In the nose of a small flapping robot that works in fresh and sea water, this plate closes the front of the gearbox and carries both wing hinges; ten are needed a year, and every gram counts. Measured left and up from the midpoint between the hinges, it holds two 6.02 mm hinge pins at (±12.5, 0), each with a 7.5 mm collar behind the plate, a crank bearing 16 mm outside with an 18 mm flange at (0, -27.5), a layshaft bearing 7 mm outside with an 8.1 mm flange at (15.6, -20.4), and an M3 screw into a spacer at (0, -46), while a tube ending behind (0, 0) must drain through it. Both bearings enter from the gearbox side; each hinge pin carries 127 N up to 10 mm in front of the plate and runs back to a second plate 28 mm behind it, and the crank bearing carries up to 330 N up or down.

The forces run between the two hinges and the crank bearing, so one flat plate can close them, while the second plate keeps the pins from tilting. I use 2.5 mm 7075-T6 sheet. The crank bearing presses on its seat with 330 / (16 x 2.2) = 9 MPa beside its lead-in, which is light. The hinge load lies 42 mm ahead of the second plate's middle and this plate's middle 30.8 mm, so each pin presses here with 127 x 42 / 30.8 = 173 N, or 173 / (6 x 2.2) = 13 MPa, which is light too.

A laser cuts the outline and windows without tooling. It is not accurate enough for bearing seats, so those are milled afterwards, all from the gearbox side, which keeps their centres true to each other. They measure 6.00 mm for the pins, 6.99 and 15.99 mm for the bearings, all light presses, with 0.3 mm lead-ins on the side that the parts enter from. The bearing flanges and pin collars stop against that same face.

Round bosses of 10, 20, 12 and 8 mm leave at least 2 mm of metal round each hole. Three windows take out weight and leave struts from both hinges to the crank bearing. A 4 mm hole at the middle drains the tube. The plate is anodised against the water, with the milled seats masked, as the film would tighten them by 0.01 mm or more. That leaves bare aluminium against stainless steel, which sea water would eat, so the pins and bearings are pressed in wet with jointing compound.

CAD program (CadQuery, mm):

```python
"""Front plate."""

import math
import cadquery as cq

MODULE = 0.4
PINION_TEETH, LAY_TEETH, OUTPUT_TEETH = 12, 68, 74
MOTOR_AT, CRANK_AT = (0, -17), (0, -27.5)
F683 = (3, 7, 3, 8.1, 0.8)
F688 = (8, 16, 5, 18, 1.1)
SEAT_TIGHT = 0.01  # N7
SHOULDER_BUSH = (6, 7, 4.5, 11, 0.5)
SHOULDER_Y = 12.5
FRONT_PLATE_T = 2.5
KEEL_AT, KEEL_BOSS_D, SHOULDER_BOSS_D, CRANK_BOSS_D, LAY_BOSS_D, WINDOW_R = (0, -46), 8, 10, 20, 12, 1.2
FRONT_WINDOWS = [[(-12, -5.5), (-8.5, -18.5), (2, -17), (7.5, -4)], [(12, -5.5), (6.5, -19), (17.5, -12)], [(-3, -38), (7, -37.5), (4, -42), (-1.5, -41.5)]]
EDGE = 0.3
DRAIN_D = 4


def meet(a, reach_a, b, reach_b):
    """Where two links from a and b meet, on the left of the way from a to b."""
    gap = math.dist(a, b)
    turn = math.acos((reach_a**2 + gap**2 - reach_b**2) / (2 * reach_a * gap))
    return polar(a, reach_a, bearing_of(a, b) + math.degrees(turn))


def bearing_of(a, b):
    return math.degrees(math.atan2(b[1] - a[1], b[0] - a[0]))


def polar(origin, radius, angle):
    return origin[0] + radius * math.cos(math.radians(angle)), origin[1] + radius * math.sin(math.radians(angle))


LAY_AT = meet(MOTOR_AT, MODULE * (PINION_TEETH + LAY_TEETH) / 2, CRANK_AT, MODULE * (PINION_TEETH + OUTPUT_TEETH) / 2)
SHOULDERS = [(SHOULDER_Y, 0), (-SHOULDER_Y, 0)]
SHOULDER_D = SHOULDER_BUSH[0]


def lever(a, diameter_a, b, diameter_b):
    """Two circles and the tangents between them."""
    way, lean = bearing_of(a, b), math.degrees(math.acos((diameter_a - diameter_b) / 2 / math.dist(a, b)))
    return (
        cq.Workplane("XY")
        .moveTo(*polar(a, diameter_a / 2, way - lean))
        .lineTo(*polar(b, diameter_b / 2, way - lean))
        .threePointArc(polar(b, diameter_b / 2, way), polar(b, diameter_b / 2, way + lean))
        .lineTo(*polar(a, diameter_a / 2, way + lean))
        .threePointArc(polar(a, diameter_a / 2, way + 180), polar(a, diameter_a / 2, way - lean))
        .close()
    )


CAGE_BOSSES = [*((at, SHOULDER_BOSS_D) for at in SHOULDERS), (CRANK_AT, CRANK_BOSS_D), (KEEL_AT, KEEL_BOSS_D), (LAY_AT, LAY_BOSS_D)]
FRONT_SEATS = [*((at, SHOULDER_D) for at in SHOULDERS), (LAY_AT, F683[1] - SEAT_TIGHT), (CRANK_AT, F688[1] - SEAT_TIGHT)]
FRONT_HOLES = [((0, 0), DRAIN_D), (KEEL_AT, 3.2)]


def cage_plate(windows, thickness):
    """A frame round the bosses, with windows that leave a truss."""
    plate = cq.Workplane("XY").polyline([centre for centre, _ in CAGE_BOSSES]).close().extrude(thickness)
    for a, b in zip(CAGE_BOSSES, CAGE_BOSSES[1:] + CAGE_BOSSES[:1]):
        plate = plate.union(lever(*a, *b).extrude(thickness))
    for corners in windows:
        window = cq.Workplane("XY").polyline(corners).close().extrude(thickness)
        plate = plate.cut(window.edges("|Z").fillet(WINDOW_R))
    return plate


plate = cage_plate(FRONT_WINDOWS, FRONT_PLATE_T)
for centre, diameter in FRONT_HOLES + FRONT_SEATS:
    plate = plate.faces(">Z").workplane(origin=(0, 0, 0)).pushPoints([centre]).hole(diameter)


def is_mouth(edge):
    """Whether an edge is the full circle of a bearing seat."""
    return edge.IsClosed() and any(math.dist(edge.arcCenter().toTuple()[:2], centre) < 1e-3 for centre, _ in FRONT_SEATS)


result = plate.faces("<Z").edges("%CIRCLE").filter(is_mouth).chamfer(EDGE)
```
